The body of an overhead shuttle hangs from each of its trolleys by an upright pivot. The datum is the trolley's underside: two plates 15 mm thick with a 22 mm gap, each with two M8 threads 17 mm either side of the pivot's axis. Two taper roller bearings, 25 x 47 x 15 mm, sit 10 mm apart, the upper one's top face 26 mm down. A lip seal for a 30 mm shaft lies just above them, and another just below them runs on a loose sleeve 9 mm long. A self-locking M25 x 1.5 nut preloads the bearings from below through this sleeve. With the shuttle at rest the pivot carries up to 2.1 kN downward and 175 N m of bending. In an overrun a buffer stops 290 kg from 1 m/s within 100 mm, and pushes on the trolley 237 mm above the datum. The pivot swings 60° each way to fixed stops 43 mm from its axis: upright 8 mm pins in the body's deck, whose top lies 18 mm under the datum; the pins end 5 mm under it. If it breaks, the body must still hang. We need 200 a year.

Bending decides the section at the upper bearing. A 25 mm pin with an 11 mm bore has a modulus of 1,476 mm³, so 175 N m gives 119 MPa. That is low for 42CrMo4, which I choose because the body hangs from this pin. An overrun asks more: 145 J over 100 mm is 1.45 kN on average, 263 mm above the upper bearing, which makes 381 N m. The 175 N m stay on meanwhile; if both bend the pin the same way, it bears 556 N m and 377 MPa. A peak of 2 kN would make 701 N m and 475 MPa. Quenched and tempered, 42CrMo4 yields at 650 MPa, so the pin holds.

The bore is the safeguard. An M10 bolt comes up through it from a catch plate and threads into the pin's top, above the shoulder where a break would start, so it bridges the break.

A 72 mm flange, 16 mm thick, takes four M8 screws from below, their heads sunk 8.5 mm. A 22 mm spigot centres it in the gap between the plates. Below the flange come a 30 mm land for the seal, the 25 mm bearing seat and the thread, all turned in one holding so that they run true. A radial 8 mm hole in the flange's rim takes the pin that meets the stops.

CAD program (CadQuery, mm):

```python
"""Kingpin. Hollow, for the bolt that holds the catch plate. Its lower end is z = 0; the trolley's underside, the brief's datum, is z = 86."""

import cadquery as cq

Z_SHELF = 1000  # a height in the whole machine; it cancels out in this part
CLEAR = {3: 3.4, 4: 4.5, 5: 5.5, 6: 6.6, 8: 9, 10: 11}
LEAD_IN = 0.5  # chamfer of bores, spigots and shaft ends
STOP_PIN = 8
STOP_PIN_SEAT = 16
CHEEK_IN = 11
CHEEK_T = 15
Z_CHEEK = Z_SHELF + 498
FOOT_SCREW_Y = 17
PIN_D, PIN_SEAL_D, PIN_FLANGE_D, PIN_FLANGE_T, PIN_SPIGOT = 25, 30, 72, 16, 6
TAPER_W = 15
TAPER_GAP = 10
SLEEVE_L = 9
PIN_NUT_L = 9
PIN_L = 70  # under the flange
Z_PIN = Z_CHEEK - PIN_FLANGE_T - PIN_L
Z_TAPER = Z_PIN + 2 + PIN_NUT_L + SLEEVE_L  # underside of the lower bearing


def corners(x, y):
    return [(i * x, j * y) for i in (-1, 1) for j in (-1, 1)]


def turned(points):
    """A half section (radius, z) revolved about z."""
    return cq.Workplane("XZ").polyline(points).close().revolve(360, (0, 0, 0), (0, 1, 0))


r, top, thread = PIN_D / 2, PIN_L + PIN_FLANGE_T, 2 + PIN_NUT_L
shoulder = Z_TAPER - Z_PIN + 2 * TAPER_W + TAPER_GAP
seal, rim, spigot = PIN_SEAL_D / 2, PIN_FLANGE_D / 2, CHEEK_IN - 0.02
pin = turned([
    (0, 0), (r - 1.2, 0), (r, 1.2), (r, thread), (r - 1.2, thread), (r - 1.2, thread + 3), (r, thread + 3),
    (r, shoulder), (seal - LEAD_IN, shoulder), (seal, shoulder + 1.5), (seal, PIN_L),
    (rim - LEAD_IN, PIN_L), (rim, PIN_L + LEAD_IN), (rim, top - LEAD_IN), (rim - LEAD_IN, top),
    (spigot, top), (spigot, top + PIN_SPIGOT - LEAD_IN), (spigot - LEAD_IN, top + PIN_SPIGOT), (0, top + PIN_SPIGOT),
])
pin = pin.cut(cq.Workplane("XY").circle(CLEAR[10] / 2).extrude(PIN_L - 6))
pin = pin.cut(cq.Workplane("XY", origin=(0, 0, top + PIN_SPIGOT)).circle(10 / 2).extrude(-top))

screws = corners(CHEEK_IN + CHEEK_T / 2, FOOT_SCREW_Y)
under_flange = cq.Workplane("XY", origin=(0, 0, PIN_L)).pushPoints(screws)
pin = pin.cut(under_flange.circle(CLEAR[8] / 2).extrude(PIN_FLANGE_T))
under_flange = cq.Workplane("XY", origin=(0, 0, PIN_L)).pushPoints(screws)
pin = pin.cut(under_flange.circle(14 / 2).extrude(8.5))

pin = pin.cut(
    cq.Workplane("XZ", origin=(0, rim, PIN_L + PIN_FLANGE_T / 2)).circle(STOP_PIN / 2).extrude(STOP_PIN_SEAT)
)

result = pin
```
